Front wall of a motor cube, 2,000 a year, indoors. Datum: centre of the inner face, x right, y up, z out. It ends at y ±14, z 2.5.

Corners run from x ±13.4 to ±15.9. The left neighbour fills y −14 to −8.1, −1.9 to 3.9 and 10.1–14; the right one, −7.9 to −2.1 and 4.1–9.9. The right one's keys, x 14.2–15.1, stand 0.5 past y 10 and −8; the left has matching grooves, z 0.7–1.8. Base lugs: x ±9–12, y −12.8 to −11.6, z 0–0.9. Slot in the 2.6 thick roof: 5.5 wide, z −0.4 to 1.2, then a catch 1.1 high.

Behind, at (0, 5), sits a 12 x 10 gearbox with a 4 mm bush and M1.6 threads, 2.4 deep, at x ±4.5. It gives 0.05 N m. A wheel turns 1.5 outside and gets knocked. A board stands at z −4.

Knocks on the wheel try to tip the gearbox, and two M1.6 screws alone are a poor defence. So a frame stands round the gearbox on the inner face, 3 deep with 1.3 walls and 0.1 clearance a side at the root. It ends 1 mm short of the board, and its mouth has a 0.3 lead-in.

The screws go in from outside. Their seats are sunk to half the wall, which leaves 1.25 under the heads. An M1.6 x 3 screw then gets 1.75 of thread without reaching the bottom, and its head ends almost flush, well clear of the wheel. The bush has a 4.2 hole.

White ABS, injection moulded, takes the cement that joins the shell. The fingers fill the neighbours' gaps with 0.2 clearance between fingers, 0.1 from each part, with keys on the left and grooves on the right. Pockets take the lugs, and a 5.3 wide hook catches the roof by 0.3. Frame, seats and holes all draw along z. Straight walls 3 deep would drag on the mould, so the frame's have 0.5° inside and out, thinning toward the mouth. That takes 0.03 off each face there, and leaves 1.25 walls and 0.13 clearance a side.

The model, in build123d:

```python
"""Motor panel."""

import math
from build123d import *

ADD, CUT = Mode.ADD, Mode.SUBTRACT
PLAY = 0.1  # on each face where two mouldings mesh
BOND = 0.05  # gap of a cemented lap
LEAD_IN = 0.3  # chamfer where one piece enters another
CUBE_W = 31.8
BASE_H, PANEL_H, PLATE_H, WALL = 7.8, 28.0, 2.6, 2.5
ROOM = CUBE_W / 2 - WALL  # from the middle to a panel's inner face
MID_Z = BASE_H + PANEL_H / 2
POST_FROM = 9.0
LUG_X, LUG_Z, LUG_L = (POST_FROM, 12.0), (9.0, 10.2), 0.9  # two lugs for each panel
FINGER = 6.0
FINGER_Y = [-PANEL_H / 2 + k * FINGER for k in range(5)] + [PANEL_H / 2]  # five bands: three fingers right, two left
KEY_Z, KEY_H = (0.8, 1.7), 0.5
HOOK_W, HOOK_T, HOOK_BARB, LEDGE_H = 5.3, 1.1, 0.3, 1.1
MOTOR_W = 12.0
MOTOR_H = 10.0
MOTOR_Y = 5.0
MOTOR_HOLES = 9.0
BUSH_D = 4.0
MOTOR_SCREWS, SCREW_SEAT = [(i * MOTOR_HOLES / 2, MOTOR_Y) for i in (-1, 1)], WALL / 2


def block(x, y, z, mode=ADD):
    """A box between pairs of coordinates."""
    with Locations((min(x), min(y), min(z))):
        Box(max(x) - min(x), max(y) - min(y), max(z) - min(z), align=Align.MIN, mode=mode)


def pad(w, h, r, z0, z1, draft=0.0, at=(0, 0), mode=ADD):
    """A rounded rectangle, w by h at z0, drawn to z1 and narrowing by the draft."""
    with BuildSketch(Plane((*at, z0), (1, 0, 0), (0, 0, z1 - z0))) as outline:
        RectangleRounded(w, h, r)
    extrude(outline.sketch, abs(z1 - z0), taper=draft, mode=mode)


def pegs(d, z0, z1, places=((0, 0),), draft=0.0, mode=ADD):
    """Round pegs or holes, d across at z0 and narrowing toward z1 by the draft."""
    radii = [d / 2, d / 2 - abs(z1 - z0) * math.tan(math.radians(draft))][:: 1 if z1 > z0 else -1]
    with Locations(*[(x, y, (z0 + z1) / 2) for x, y in places]):
        if draft:
            Cone(*radii, abs(z1 - z0), mode=mode)
        else:
            Cylinder(d / 2, abs(z1 - z0), mode=mode)


def prism(plane, points, amount, mode=ADD):
    """A polygon on a plane, drawn along its normal."""
    with BuildSketch(plane) as outline:
        Polygon(*points, align=None)
    extrude(outline.sketch, amount, dir=plane.z_dir, mode=mode)


def recess(x, y, depth):
    """A pocket in a panel's inner face, with a lead-in on its long sides."""
    (x0, x1), (y0, y1) = sorted(x), sorted(y)
    plane, (a, b), length = (Plane.YZ.offset(x0), (y0, y1), x1 - x0) if x1 - x0 > y1 - y0 else (Plane.XZ.offset(-y1), (x0, x1), y1 - y0)
    flare = LEAD_IN * 2 / 3
    prism(plane, [(a - flare, 0), (b + flare, 0), (b, LEAD_IN), (b, depth), (a, depth), (a, LEAD_IN)], length, CUT)


def rim_at(part, z):
    """The outer edges of the flat faces at one height."""
    return [e for f in part.faces().filter_by(Plane.XY) if abs(f.center().Z - z) < 1e-4 for e in f.outer_wire().edges()]


def panel_blank(keys=True):
    """What all panels share: fingers that mesh like a pinwheel, pockets for the base's lugs and a hook for the top plate.
    Each panel is pushed home square to its face, over the keys of the one before."""
    edge, top = ROOM - PLAY, PANEL_H / 2
    with BuildPart() as panel:
        block((-edge, edge), (-top, top), (0, WALL))
        for k, (y0, y1) in enumerate(zip(FINGER_Y, FINGER_Y[1:])):
            side = -1 if k % 2 else 1
            block((0, side * CUBE_W / 2), (y0 + PLAY * (k > 0), y1 - PLAY * (k < 4)), (0, WALL))
        chamfer([e for e in rim_at(panel, 0) if abs(e.center().X) > ROOM and abs(e.center().Y) < top - PLAY and e.length < FINGER / 2], LEAD_IN)
        # Keys on the left fingers show in the grooves of the neighbour's right fingers
        for y, way in ((FINGER_Y[4], 1), (FINGER_Y[1], -1)):
            if keys:
                block((-CUBE_W / 2, -edge), (y - way * 2 * PLAY, y + way * KEY_H), KEY_Z)
            block((ROOM + KEY_Z[0] - PLAY, ROOM + KEY_Z[1] + PLAY), (y, y + way * (KEY_H + PLAY)), (0, WALL), CUT)
        for side in (-1, 1):
            recess((side * (LUG_X[0] - PLAY), side * (LUG_X[1] + PLAY)), (LUG_Z[0] - PLAY - MID_Z, LUG_Z[1] + PLAY - MID_Z), LUG_L + PLAY)
        # The hook holds the top plate down while its cement sets; the panel's top edge bows in to let it pass
        head, barb, tip = HOOK_T + PLAY + HOOK_BARB, top + LEDGE_H + BOND, top + PLATE_H - PLAY
        hook = [(top, 0), (tip, 0), (tip, HOOK_T - BOND), (barb + 0.15, head), (barb, head), (barb, HOOK_T), (top, HOOK_T)]
        prism(Plane.YZ.offset(-HOOK_W / 2), hook, HOOK_W)
    return panel.part


axis = (0, MOTOR_Y)
with BuildPart() as panel:
    add(panel_blank())
    # A frame round the gearbox takes side knocks off the screws; its walls thin toward the mouth, to leave the mould
    pad(MOTOR_W + 2.8, MOTOR_H + 2.8, 1.2, 0, -3, 0.5, at=axis)
    pad(MOTOR_W + 0.25, MOTOR_H + 0.25, 0.2, -3, 0, 0.5, at=axis, mode=CUT)
    chamfer(panel.faces().sort_by(Axis.Z)[0].inner_wires()[0].edges(), 0.3)
    pegs(BUSH_D + 2 * PLAY, 0, WALL, [axis], mode=CUT)
    pegs(1.8, 0, WALL, MOTOR_SCREWS, mode=CUT)
    pegs(3.4, SCREW_SEAT, WALL, MOTOR_SCREWS, mode=CUT)

result = panel.part
```
